This arm on a lifting table reaches back through a wall and meets two height stops. Datum: the table's rear edge, on the floor and centreline of a groove 6.08 mm wide and 3 mm deep, which runs 25 mm forward. r is rearward, y right, z up.

- Wall: r 2 to 3.5, with a slot 8 mm wide on the centreline.
- Upper stop: a 6 mm finger across r = 22, from the right in to y = 16. At full lift its underside is at z = 22.
- Lower stop: a 4 mm pin at the same r, in to y = 22, or withdrawn to y = 30. Its axis can come within 15 mm under the finger's; both must then give the same height. Withdrawn, it must let the arm pass.
- Balance spring: a steel band pulls up with 15 N at r = 19, y = -28, z = 6.
- Sensor: it rides with the upper stop and looks down on the arm at r = 18, y = 10, with a range of 4 mm. At full lift its face is at z = 25.

The stops take 100 N. 300 a year.

A narrow blade has to pass the wall and a wide bar has to meet three things behind it, so the part is a tee milled from 6061 plate.

- **Blade:** 6 mm wide, 12 mm high. It fits the groove and has 1 mm a side in the slot. Two M3 screws go down through it. 100 N, 22 mm behind the table and up to 25 mm aside, bends it to 15 MPa and twists it to 24 MPa.
- **High step:** 22 mm above the groove's floor, where the finger meets it at full lift. It begins at y = 4, so that the sensor sees it from 3 mm above. It ends at y = 21, 1 mm short of the pin, and so never touches it.
- **Low step:** with the stops closest, the pin's underside is 14 mm below the finger's, so this step is 8 mm high. It ends at y = 28.5, 1.5 mm clear of the withdrawn pin.
- **Bar:** 10 mm thick, running left to an M4 thread for the spring band.

CAD program (CadQuery, mm):

```python
"""Dog. Its blade reaches through the inner wall. The bar takes the balance spring, the high step the finger and the low step the pin.

x runs forward, with the table's rear edge at x = -101; the groove's centreline is y = 28 and its floor z = 0.
DOG_Z, SPRING_EYE_Z and the heights of stops and steps count from the bench.
"""

import cadquery as cq

CLEAR = {2.5: 2.9, 3: 3.4, 4: 4.5, 5: 5.5}
TABLE_TRAVEL = 130
DOG_Y, DOG_Z, DOG_W, DOG_H, DOG_TIP = 28, 48, 6, 12, -79  # the dog's blade
DOG_REAR, DOG_FRONT, DOG_LEFT, DOG_RIGHT = -120, -110, -10, 56.5  # its bar
ANVIL_REAR, ANVIL_Y = -130, (32, 49)  # its two steps for the stops
DOG_SCREWS, SPRING_EYE_Z = [(-96, DOG_Y), (-84, DOG_Y)], DOG_Z + DOG_H / 2
UPPER_STOP_Z = 203
STOP_SHORT = 7.5
FINGER_D = 6
PIN_D = 4
FINGER_STEP = UPPER_STOP_Z - FINGER_D / 2 - TABLE_TRAVEL
PIN_STEP = UPPER_STOP_Z - 2 * STOP_SHORT - PIN_D / 2 - TABLE_TRAVEL

near, far = DOG_Y - DOG_W / 2, DOG_Y + DOG_W / 2
inner_corners = cq.selectors.BoxSelector((DOG_REAR - 1, near - 1, 0), (DOG_FRONT + 1, ANVIL_Y[0] + 1, DOG_H))

dog = (
    cq.Workplane("XY")
    .polyline([
        (DOG_REAR, DOG_LEFT), (DOG_FRONT, DOG_LEFT), (DOG_FRONT, near), (DOG_TIP, near), (DOG_TIP, far), (DOG_FRONT, far),
        (DOG_FRONT, DOG_RIGHT), (ANVIL_REAR, DOG_RIGHT), (ANVIL_REAR, ANVIL_Y[0]), (DOG_REAR, ANVIL_Y[0]),
    ])
    .close()
    .extrude(DOG_H)
    .edges("|Z").edges(inner_corners).fillet(3.2)
    .edges("|Z and <Y").fillet(2)
    .edges("|Z and >X").fillet(1)
)

high_step = cq.Workplane("XY", origin=(ANVIL_REAR, ANVIL_Y[0], 0)).box(
    DOG_FRONT - ANVIL_REAR, ANVIL_Y[1] - ANVIL_Y[0], FINGER_STEP - DOG_Z, centered=False
)
above_low_step = cq.Workplane("XY", origin=(ANVIL_REAR, ANVIL_Y[1], PIN_STEP - DOG_Z)).box(
    DOG_FRONT - ANVIL_REAR, DOG_RIGHT - ANVIL_Y[1], DOG_H, centered=False
)
screw_holes = cq.Workplane("XY").pushPoints(DOG_SCREWS).circle(CLEAR[3] / 2).extrude(DOG_H)
spring_thread = (
    cq.Workplane("YZ", origin=(DOG_REAR, 0, SPRING_EYE_Z - DOG_Z)).circle(4 / 2).extrude(DOG_FRONT - DOG_REAR)
)

result = dog.union(high_step).cut(above_low_step).cut(screw_holes).cut(spring_thread)
```
